Each front wheel of a 750 kg delivery vehicle turns on a fixed stub that stands out from the steering knuckle. Measure from the wheel's middle plane. The knuckle's web is 8 mm S355 plate with a 20.2 mm hole, and its outer face lies 20 mm inboard. The wheel bearing, 25 mm bore and 37 mm wide, starts 11 mm inboard; its inner ring is 35 mm across, with the turning seal just outside that. An M16 flange nut, 16 mm high, clamps the ring from outside. In a hard corner the tyre pushes 1.24 kN sideways, 215 mm below the axle. The place is wet and salty. 600 are needed a year.

The corner load bends the stub by 1240 × 0.215 = 267 N·m. At the web the load passes through a weld all round a 34 mm collar, so the weakest loaded section is the 25 mm bearing seat at its shoulder: 267,000 / 1530 mm³ = 174 MPa, about half the yield of S355. That steel also welds to the web without preheating.

The seat meets the collar in an inside corner. Left sharp by a tool tip of 0.2 mm, it raises the stress there about threefold, to some 520 MPa, and left and right bends load it to and fro, so a crack can start and the wheel can break off. This corner therefore has a smooth radius of 1 mm, which brings the factor down to about two. That makes some 350 MPa in a hard corner, about the yield of S355, and less in gentler ones. The edge of the bearing's bore must have a larger radius than 1 mm, so that the ring still sits flat on the collar.

The collar fills the 9 mm between web and bearing. It backs the inner ring but stays clear of the seal. Behind it a 20 mm stub passes through the web and stands 4 mm out at the back, where it can be welded too.

The seat ends 1 mm short of the bearing's outer face, so the nut clamps the ring and not the shoulder. A groove 3 mm wide and 13 mm across lets the M16 thread run out. Every surface is round, so it is turned from bar.

CAD program (build123d, mm):

```python
"""Spindle."""

from build123d import *

FRONT_TRACK = 790
KINGPIN_X = 335
KNUCKLE_T = 8
KNUCKLE_X = 40
BEARING_BORE = 25
WHEEL_BEARING_Z = (-11, 26)
WEB_Z = KINGPIN_X + KNUCKLE_X - FRONT_TRACK / 2


def outline(points, radius=0):
    """A face within a polygon, its corners rounded by one radius or by one each."""
    area = sum(a[0] * b[1] - a[1] * b[0] for a, b in zip(points, [*points[1:], points[0]]))
    face = Face(Wire.make_polygon(points if area > 0 else points[::-1]))
    for point, r in zip(points, radius if isinstance(radius, (tuple, list)) else [radius] * len(points)):
        if r:
            face = face.fillet_2d(r, [face.vertices().sort_by_distance(point)[0]])
    return face


def turned(points):
    """A solid of revolution about z from its half section of (radius, z)."""
    with BuildPart() as part:
        with BuildSketch(Plane.XZ):
            add(outline(points))
        revolve(axis=Axis.Z)
    return part.part


def ring(inner, outer, z, height):
    return turned([(inner, z), (outer, z), (outer, z + height), (inner, z + height)])


SEAT_R, RELIEF_D, RELIEF_W, NUT_THREAD = BEARING_BORE / 2, 13, 3, 25.5  # the M16 thread runs out in a groove
SPINDLE_SHOULDER = WHEEL_BEARING_Z[1] - 1
SEAT_FILLET = 1  # where the seat meets the collar; the edge of the bearing's bore must be rounder


def threaded_end(shoulder):
    return [(8, shoulder), (8, shoulder + NUT_THREAD - 1.5), (6.5, shoulder + NUT_THREAD), (0, shoulder + NUT_THREAD)]


SPINDLE_SECTION = [(0, WEB_Z - KNUCKLE_T - 4), (9, WEB_Z - KNUCKLE_T - 4), (10, WEB_Z - KNUCKLE_T - 3), (10, WEB_Z), (17, WEB_Z), (17, WHEEL_BEARING_Z[0]), (SEAT_R - 0.01, WHEEL_BEARING_Z[0]),
                   (SEAT_R - 0.01, SPINDLE_SHOULDER - 1), (SEAT_R - 1, SPINDLE_SHOULDER), *threaded_end(SPINDLE_SHOULDER)]

with BuildPart() as spindle:
    add(turned(SPINDLE_SECTION))
    collar_edges = spindle.edges().filter_by(GeomType.CIRCLE).filter_by_position(Axis.Z, WHEEL_BEARING_Z[0] - 0.01, WHEEL_BEARING_Z[0] + 0.01)
    fillet(collar_edges.sort_by(SortBy.RADIUS)[0], SEAT_FILLET)
    add(ring(RELIEF_D / 2, 9, SPINDLE_SHOULDER, RELIEF_W), mode=Mode.SUBTRACT)

result = spindle.part
```
